This part joins a drone's arm tube to its folding hinge. x runs outward from the hub centre, z up from the tube's axis.

- Tube: 30 mm outside, starts at x 228, with a level 3 mm cross hole at x 259. It must come off for repair.
- Hinge: level axis at x 218, z -23, between cheeks 38.2 apart. Two bushes, 8 outside and 8 long overall, with 12 x 1 flanges.
- Up-stops: two 4 mm screw ends at x 216, z 15, y ±8. Full lift, 36 N m at the hinge, presses the root on them with 950 N.
- Lock: a cross pin at x 204 with a flat underside at z 1.0, which must hold the arm level against its weight. It slides 6 mm inward to free it.
- Folded 82 degrees down, the underside rests on a 16 mm buffer, centred 26 out from the hinge and 5 below its axis, in the arm's own frame.
- Three leads, up to 3.4 mm, pass from hub to tube and bend at the hinge.

1,600 a year, out in spray.

Hinge, stops, lock and tube must all agree, so one block of 6061-T6 carries them, milled in four set-ups and anodised.

The block is 36 wide. With a 1 mm bush flange on each side it leaves 0.2 mm between the cheeks. The 30 mm bore holds the tube over 44 mm. A 1.5 mm saw slit opens its outer 30 mm from below, and two M3 screws through a 12 mm keel pinch it shut. A 3 mm cross hole takes the pin that keeps the tube from turning.

The keel's underside lies at z -28, which is where the buffer wants it, so it serves as the folding stop too.

A 26 mm way runs through for the leads. What remains on either side of it forms two horns, 5 mm thick, which reach in to x 200 under the lock pin. Their tops are level at z 0.97, so the pin can't wedge. Above the way, a face at x 216 meets the up-stops. Below z -7 the block is forked 20 mm wide between the bushes, where the leads bend as the arm folds.

The part in CadQuery (millimetres):

```python
"""Arm root."""

import math

import cadquery as cq

CLEAR = {2.5: 2.9, 3: 3.4, 4: 4.5, 5: 5.5}
LEAD_IN = 0.4
ARM_D = 30
ARM_FROM = 228
SLEEVE_D = 36
PIVOT_X = 218
PIVOT_Z = -23
BRACKET_FROM = 175
STOP_X = 216
LOCK_Z = 3.5
LOCK_FLATS = 5
LOCK_PLAY = 0.03
BUSH_D = 8
ROOT_BLOCK_TO, ROOT_TO, ROOT_WAY_D, ROOT_LUG_R = 232, 272, 26, 7
HORN_X, HORN_R, HORN_FILLET = 200, 1.5, 4.5  # the horns catch under the lock pin
LEDGE_Z = LOCK_Z - LOCK_FLATS / 2 - LOCK_PLAY
FORK_W, FORK_TO, FORK_Z, FORK_FILLET = 20, 224, -7, 4.5  # open between the bushes, where the leads bend
KEEL_W, KEEL_Z, KEEL_FILLET = 12, -28, 4.5
PINCH_X, PINCH_Z = (252, 266), -23.5
SLIT_W, SLIT_SAW_D, SLIT_AT = 1.5, 50, (251, -38.5)
CROSS_PIN_D = 3
ROOT_PIN_X = 259


def rims(part, diameter):
    """The round edges of that diameter."""
    return part.edges("%CIRCLE").filter(lambda e: abs(2 * e.radius() - diameter) < 0.001)


def root_block():
    """The arm root's block with its horns."""
    horn_x, horn_z = HORN_X + HORN_R, LEDGE_Z - HORN_R

    def on_horn(angle):
        return (horn_x + HORN_R * math.cos(angle), horn_z + HORN_R * math.sin(angle))

    def on_lug(angle):
        return (PIVOT_X + ROOT_LUG_R * math.cos(angle), PIVOT_Z + ROOT_LUG_R * math.sin(angle))

    # the angles at which the straight flanks touch the horn and the lug
    dx, dz = PIVOT_X - horn_x, PIVOT_Z - horn_z
    front = math.atan2(dz, dx) - math.acos((HORN_R - ROOT_LUG_R) / math.hypot(dx, dz))
    dx, dz = ROOT_BLOCK_TO - PIVOT_X, KEEL_Z - PIVOT_Z
    below = math.atan2(dz, dx) - math.acos(ROOT_LUG_R / math.hypot(dx, dz))
    top = -1.5 * math.pi

    stop = (
        cq.Workplane("XY")
        .box(ROOT_BLOCK_TO - STOP_X, SLEEVE_D, SLEEVE_D / 2, centered=(False, True, False))
        .translate((STOP_X, 0, 0))
    )
    return (
        cq.Workplane("XZ")
        .moveTo(horn_x, LEDGE_Z)
        .threePointArc(on_horn((top + front) / 2), on_horn(front))
        .lineTo(*on_lug(front))
        .threePointArc(on_lug((front + below) / 2), on_lug(below))
        .lineTo(ROOT_BLOCK_TO, KEEL_Z)
        .lineTo(ROOT_BLOCK_TO, LEDGE_Z)
        .close()
        .extrude(SLEEVE_D / 2, both=True)
        .union(stop)
        .edges(cq.selectors.NearestToPointSelector((STOP_X, 0, LEDGE_Z)))
        .fillet(HORN_FILLET)
    )


def root_fork():
    """The gap between the two bushes, open below."""
    return (
        cq.Workplane("XY", origin=(FORK_TO - 20, 0, FORK_Z))
        .rect(40, FORK_W)
        .extrude(KEEL_Z)
        .edges("|Z")
        .fillet(FORK_FILLET)
    )


def root_sleeve():
    """The sleeve with its keel."""
    keel_top = -math.sqrt((SLEEVE_D / 2) ** 2 - (KEEL_W / 2) ** 2)
    return (
        cq.Workplane("YZ", origin=(ROOT_BLOCK_TO, 0, 0))
        .moveTo(-KEEL_W / 2, keel_top)
        .threePointArc((0, SLEEVE_D / 2), (KEEL_W / 2, keel_top))
        .lineTo(KEEL_W / 2, KEEL_Z)
        .lineTo(-KEEL_W / 2, KEEL_Z)
        .close()
        .extrude(ROOT_TO - ROOT_BLOCK_TO)
        .edges("|X")
        .edges(">Z")
        .fillet(KEEL_FILLET)
        .edges("|X")
        .edges("<Z")
        .fillet(1)
    )


def root_bore():
    """The seat of the arm with its lead-in, and the way through behind it."""
    return (
        cq.Workplane("XZ")
        .polyline(
            [
                (BRACKET_FROM, 0),
                (BRACKET_FROM, ROOT_WAY_D / 2),
                (ARM_FROM, ROOT_WAY_D / 2),
                (ARM_FROM, ARM_D / 2),
                (ROOT_TO - LEAD_IN, ARM_D / 2),
                (ROOT_TO, ARM_D / 2 + LEAD_IN),
                (ROOT_TO, 0),
            ]
        )
        .close()
        .revolve(360, (0, 0, 0), (1, 0, 0))
    )


pivot = cq.Workplane("XZ").center(PIVOT_X, PIVOT_Z).circle(BUSH_D / 2).extrude(SLEEVE_D / 2, both=True)
cross_pin = cq.Workplane("XZ").center(ROOT_PIN_X, 0).circle(CROSS_PIN_D / 2).extrude(SLEEVE_D / 2, both=True)
slit = (
    cq.Workplane("XZ")
    .center(SLIT_AT[0] + 20, SLIT_AT[1])
    .slot2D(40 + SLIT_SAW_D, SLIT_SAW_D)
    .extrude(SLIT_W / 2, both=True)
)
pinch_points = [(x, PINCH_Z) for x in PINCH_X]
pinch_clear = cq.Workplane("XZ").pushPoints(pinch_points).circle(CLEAR[3] / 2).extrude(-KEEL_W)
pinch_thread = cq.Workplane("XZ").pushPoints(pinch_points).circle(3 / 2).extrude(KEEL_W)

root = root_block().union(root_sleeve()).cut(root_bore()).cut(pivot)
root = rims(root, BUSH_D).chamfer(LEAD_IN)
root = root.cut(root_fork()).cut(cross_pin).cut(slit).cut(pinch_clear).cut(pinch_thread)

result = root
```
